Six times a year we need a mounting face for the removable pedestal of a feed gearmotor. It goes on top of a box-section beam, 250 mm wide with 8 mm walls and 16 mm corner radii. The pedestal's foot is 240 mm square and 20 mm thick, with four 13.5 mm holes at 100 mm either way from its centre. M12 bolts 35 mm long come from above. Gearmotor and pedestal weigh about 130 kg, and starting or braking puts a tilting moment of up to 800 N·m across the beam.

The tilting moment works across bolt rows 200 mm apart, so it pulls with 800 / 0.2 = 4 kN on one row, or 2 kN a bolt. That is little for an M12, provided it has enough thread. The beam's 8 mm wall offers fewer than five turns. So a separate thick pad is welded on and carries the threads.

It is S355 plate, 20 mm thick and tapped right through. The bolts pass the 20 mm foot and enter by 15 mm, so they don't reach the beam's wall.

The outline repeats the foot, 240 x 240 with 10 mm corners, so the foot is supported out to its edges. On a 250 mm beam the pad's two edges along the beam lie over the rounded corners, and the groove there takes the weld. The blank is laser-cut. The four M12 threads are made through a jig before welding, because afterwards the beam's wall closes the back of the holes and leaves drill and tap no room to run out. Screws in the holes keep the spatter off the threads.

The model, in CadQuery:

```python
"""Pedestal seat."""

import cadquery as cq

PEDESTAL_PLATE = 20
PEDESTAL_FOOT = 240
PEDESTAL_BOLT = 100

seat = (
    cq.Workplane("XY")
    .rect(PEDESTAL_FOOT, PEDESTAL_FOOT)
    .extrude(PEDESTAL_PLATE)
    .edges("|Z")
    .fillet(10)
    .faces(">Z")
    .workplane(origin=(0, 0, PEDESTAL_PLATE))
    .rarray(2 * PEDESTAL_BOLT, 2 * PEDESTAL_BOLT, 2, 2)
    .hole(12)
)

result = seat
```
